A crank carries a sliding tappet that can stand out from its face. Once a turn, this fixed part must push it back in, if it is out.

Datum: x = 0 on the arm's guide rod, y = 0 on the crank's axis, z = 0 on the drive's foot. The crank's axis is at z = 94.

- The tappet ends in a steel head of 8 mm diameter, 75 mm from the crank's axis. It comes down from the rear (+y) at 30 turns a minute.
- The head's tip stands at x = -1.5 when out and 7.5 when home. It may be pushed 1.5 mm past home, no more. A detent of 1.5 to 3 N holds it; its home groove catches the tappet from 0.9 mm short of home.
- The crank may sit 1 mm either way along x.
- A runner between x = -6.25 and 6.25 can drop to z = 54.5.
- The foot has M4 countersunk holes at (-10.5, 30) and (-10.5, 74); the screws reach z = 9.
- 600 a year.

Steel rubs on this wedge at every restart, so it is acetal, milled from a block and faced to height.

The head arrives at a face at x = -3.5, 2 mm clear of it. A ramp then moves 11.2 mm sideways over 40 mm of length, about 16°, gentle enough for the tappet to slide rather than jam. It ends in a short land at x = 7.7, which leaves the head 0.2 mm past home. If the crank sits 1 mm nearer, the tappet goes 1.2 mm past home, still within its 1.5 mm. If it sits 1 mm further off, the tappet stops 0.8 mm short of home, just within the detent's 0.9 mm, and its head is 1.45 mm clear of the runner's side.

The wedge is 53 mm high. The head's middle, on its 75 mm radius, comes below that height at about y = 63, just where the ramp starts, and the dropped runner clears the top by 1.5 mm.

Two M4 threads, 13 mm deep, enter the underside behind the ramp, so no screw head lies in the tappet's way.

CAD program (FreeCAD, mm):

```python
"""Reset wedge."""

import FreeCAD as App
import Part
from FreeCAD import Vector

WEDGE_LAND = 7.7  # it leaves the tappet 0.2 past home: the crank may lie 1.1 further in or 1.3 further out
WEDGE = [(-18, 18), (WEDGE_LAND, 18), (WEDGE_LAND, 24), (-3.5, 64), (-3.5, 86), (-18, 86)]
WEDGE_H, WEDGE_SCREWS = 53, [(-10.5, 30), (-10.5, 74)]
PLASTIC_THREAD = 13  # depth of the M4 threads
PITCH = {2: 0.4, 3: 0.5, 4: 0.7, 5: 0.8, 6: 1}
X, Z = Vector(1, 0, 0), Vector(0, 0, 1)


def outline(points):
    """A closed outline."""
    return Part.Face(Part.makePolygon(points + points[:1]))


def tapped(d, depth):
    """A blind tapped hole down from z = 0, drilled three pitches deeper."""
    core, deep = (d - PITCH[d]) / 2, depth + 3 * PITCH[d]
    profile = [(0, 0), (0, -deep - 0.6 * core), (core, -deep), (core, -depth), (d / 2, -depth), (d / 2, 0)]
    return outline([Vector(r, 0, z) for r, z in profile]).revolve(Vector(0, 0, 0), Z, 360)


wedge = outline([Vector(x, y, 0) for x, y in WEDGE]).extrude(Z * WEDGE_H)
for x, y in WEDGE_SCREWS:
    hole = tapped(4, PLASTIC_THREAD)
    hole.Placement = App.Placement(Vector(x, y, 0), App.Rotation(X, 180))
    wedge = wedge.cut(hole)

result = wedge
Part.show(result)
```
